Two wrist motors sit side by side in the front end of a robot's forearm. This part holds them, lies between the forearm and the wrist fork bolted to it, and closes the fork's two greased gear chambers.

From the forearm's axis (across, up), the motors are at (34.75, -6.96) and (-34.75, 6.96). Each has a 60 mm square flange, a 50 mm pilot 3 mm long and M4 screws on a 70 mm circle. Its gear, 26.25 mm across and 12 mm wide, starts 12 mm ahead of the flange and must cover a wheel lying 3 to 13 mm inside the fork's rear face.

Four M8 fork screws pass at (±12, ±45) and two 6 mm dowels at (±28, 53). Forearm and fork are 154 x 126 mm outside with 30 mm corners. The joint carries about 105 N m from the payload. Volume: 300 a year.

The gears set the thickness. With a 10 mm plate each motor gear runs from 2 to 14 mm inside the fork and covers its wheel by 1 mm at both ends.

A flat piece with accurate bores is quickest milled from 6061-T6 plate. Its outline follows the forearm's, so the joint shows no step, and it is painted with the arm.

Each motor gets a 50 mm pilot bore with an O-ring step at its mouth, which keeps the chamber's grease out of the forearm. A 29 mm hole ahead of it passes the 26.25 mm gear, so a motor can be changed complete. The M4 threads run right through the plate, and one of each motor's four opens into the gear chamber outside the O-ring, so the motor screws go in with thread sealant. The front face has no groove or gasket and is bedded on the fork with anaerobic flange sealant.

The M8 holes are plain 9 mm clearance. Position comes from the two dowels in 6.02 mm reamed holes, because the gear centres depend on it. An M4 thread takes an earth wire.

The model, in FreeCAD:

```python
"""Motor plate."""

import math

import FreeCAD as App
import Part
from FreeCAD import Vector

DRAFT = 1.5
LEAD = 0.5  # lead-in chamfer of bores and spigots
PIN_PLAY = 0.02
GLAND_DEPTH = 1.5
GLAND_WIDTH = 2.75
PITCH = {4: 0.7}
TAP_DRILL = {4: 3.3}
CLEAR = {8: 9}
DRILL_POINT = 140


def polar(r, angle, centre):
    return (centre[0] + r * math.cos(math.radians(angle)), centre[1] + r * math.sin(math.radians(angle)))


def grid(firsts, seconds):
    return [(a, b) for a in firsts for b in seconds]


def both(value):
    return (-value, value)


def crowned(a0, a1, b0, b1, r):
    """An oblong whose long sides fall away from a = 0, as a pattern does from its parting."""
    fall = math.tan(math.radians(DRAFT))
    places = (a1 - r, 0, a0 + r)
    return [(a, b1 - r - fall * abs(a), r) for a in places] + [(a, b0 + r + fall * abs(a), r) for a in places[::-1]]


MOTOR_60_PILOT = 50
MOTOR_60_PCD = 70
J5_HYPOID_OFFSET = 25
WRIST_GEARS_CENTRES = 1.25 * (19 + 25) / 2

PLATE_X = 630
FORK_X = 640
FOREARM_Y = 77
FORK_SCREWS = grid(both(12), both(45))
FORK_DOWELS = grid(both(28), [53])
SHAFT_AT = (55.5, -J5_HYPOID_OFFSET)
WRIST_MOTOR_ANGLE = 139
WRIST_MOTOR_AT = polar(WRIST_GEARS_CENTRES, WRIST_MOTOR_ANGLE, SHAFT_AT)
WRIST_EARTH = (54, 31)
EARTH_TAP = 6


def outline(level, discs):
    """The face inside a band drawn anticlockwise round equal discs (y, z, radius), square to X."""
    pairs = zip(discs, [*discs[1:], discs[0]])
    normals = [math.degrees(math.atan2(q[1] - p[1], q[0] - p[0])) - 90 for p, q in pairs]
    arcs = []
    for k, (y, z, r) in enumerate(discs):
        a = normals[k - 1]
        b = a + (normals[k] - a) % 360
        arcs.append([Vector(level, *polar(r, angle, (y, z))) for angle in (a, (a + b) / 2, b)])
    edges = []
    for arc, following in zip(arcs, [*arcs[1:], arcs[0]]):
        edges += [Part.Arc(*arc).toShape(), Part.LineSegment(arc[2], following[0]).toShape()]
    return Part.Face(Part.Wire(edges))


def paired(*spots):
    """The places, and the same turned half round the origin."""
    return [*spots, *[(-a, -b) for a, b in spots]]


def hole(d, start, end, spots):
    """Cylinders along X at the places (y, z)."""
    return [Part.makeCylinder(d / 2, end - start, Vector(start, y, z), Vector(1, 0, 0)) for y, z in spots]


def taper(d1, d2, start, length, spots):
    """Cones along X at the places (y, z)."""
    return [Part.makeCone(d1 / 2, d2 / 2, length, Vector(start, y, z), Vector(1, 0, 0)) for y, z in spots]


MOTOR_PLATE = crowned(*both(FOREARM_Y), *both(63), 30)
motors = paired(WRIST_MOTOR_AT)
motor_screws = paired(*[polar(MOTOR_60_PCD / 2, 45 + 90 * k, WRIST_MOTOR_AT) for k in range(4)])
pilot_x = PLATE_X + GLAND_DEPTH
earth_end = PLATE_X + EARTH_TAP + 2 * PITCH[4]
earth_point = TAP_DRILL[4] / 2 / math.tan(math.radians(DRILL_POINT / 2))

tools = [
    # O-ring glands
    *hole(MOTOR_60_PILOT + 2 * GLAND_WIDTH, PLATE_X, pilot_x, motors),
    # motor pilots
    *taper(MOTOR_60_PILOT + 2 * LEAD, MOTOR_60_PILOT, pilot_x, LEAD, motors),
    *hole(MOTOR_60_PILOT, PLATE_X, PLATE_X + 4, motors),
    # pinion ways
    *hole(29, PLATE_X, FORK_X + 0.5, motors),
    # motor screws
    *hole(4, PLATE_X, PLATE_X + 12, motor_screws),
    # earth screw
    *hole(4, PLATE_X, PLATE_X + EARTH_TAP, [WRIST_EARTH]),
    *hole(TAP_DRILL[4], PLATE_X, earth_end, [WRIST_EARTH]),
    *taper(TAP_DRILL[4], 0, earth_end, earth_point, [WRIST_EARTH]),
    # fork screws
    *hole(CLEAR[8], PLATE_X, FORK_X + 1, FORK_SCREWS),
    # dowels
    *hole(6 + PIN_PLAY, PLATE_X, FORK_X + 1, FORK_DOWELS),
]

part = outline(PLATE_X, MOTOR_PLATE).extrude(Vector(FORK_X - PLATE_X, 0, 0))
for tool in tools:
    part = part.cut(tool)

result = part.removeSplitter()
Part.show(result)
```
